Each sampling probe may yield upward when it strikes something. This part grips the probe and takes the spring's force.

- It sits in a window of the slider, 13 mm high and 7 wide, with 1.6 mm corner radii. Datum: the middle of the window's floor, on the probe's axis. It goes in from the side.
- The probe is a 1.6 mm stainless tube that passes vertically through 1.8 mm holes in floor and ceiling. Its height must be adjustable.
- The spring bears on the ceiling: 3.6 mm outside, 0.35 mm wire, 10.7 mm free, 0.48 N/mm.
- At rest the spring should press with 1 to 1.5 N.
- After 3 mm of yield the probe must meet a hard stop that bears 18 N.
- Splashes of saline and detergent.

Quantity: 200 a year.

Three heights in a 13 mm window settle this piece. The spring's seat is 5 mm up, which leaves it 8 mm: compressed by 2.7 mm, it presses with 1.3 N. Above the seat a neck rises to 10 mm, so after 3 mm it meets the ceiling and takes over from the spring, which by then gives 2.7 N. At 18 N the neck's wall sees about 6 MPa.

The neck is 2.6 mm thick and also guides the spring, whose inside is 2.9 mm. At the bottom a 3.6 mm nose stands on the 3.8 mm of flat floor between the window's rounded corners, and lifts the 6 mm body clear of them.

That body gives an M2 set screw about 2 mm of thread, which grips the tube at any height in a 1.65 mm bore. The grip has to bear the full 18 N, so it needs a pull test.

It is all round, so it is turned from bar. The 303 chosen for it cuts well, but its sulphides let drying saline pit it, above all in the crevices round the tube and the set screw. It must be changed to 316 before the piece is made.

The part in FreeCAD (millimetres):

```python
"""Probe collar."""

import FreeCAD as App
import Part
from FreeCAD import Vector

PROBE_YIELD = 3
WINDOW_H = 13
COLLAR_D, COLLAR_NOSE, COLLAR_BODY, COLLAR_NECK, COLLAR_BORE = 6, (3.6, 1.5), 3.5, 2.6, 1.65

(nose, low), top = COLLAR_NOSE, WINDOW_H - PROBE_YIELD  # the neck guides the spring and ends the probe's yield
high = low + COLLAR_BODY

collar = Part.makeCylinder(nose / 2, low)
collar = collar.fuse(Part.makeCylinder(COLLAR_D / 2, COLLAR_BODY, Vector(0, 0, low)))
collar = collar.fuse(Part.makeCylinder(COLLAR_NECK / 2, top - high, Vector(0, 0, high)))
collar = collar.removeSplitter()
collar = collar.cut(Part.makeCylinder(COLLAR_BORE / 2, top + 2, Vector(0, 0, -1)))

# set screw
screw = Part.makeCylinder(2 / 2, COLLAR_D, Vector(0, 0, (low + high) / 2), Vector(1, 0, 0))
collar = collar.cut(screw).removeSplitter()

result = collar
Part.show(result)
```
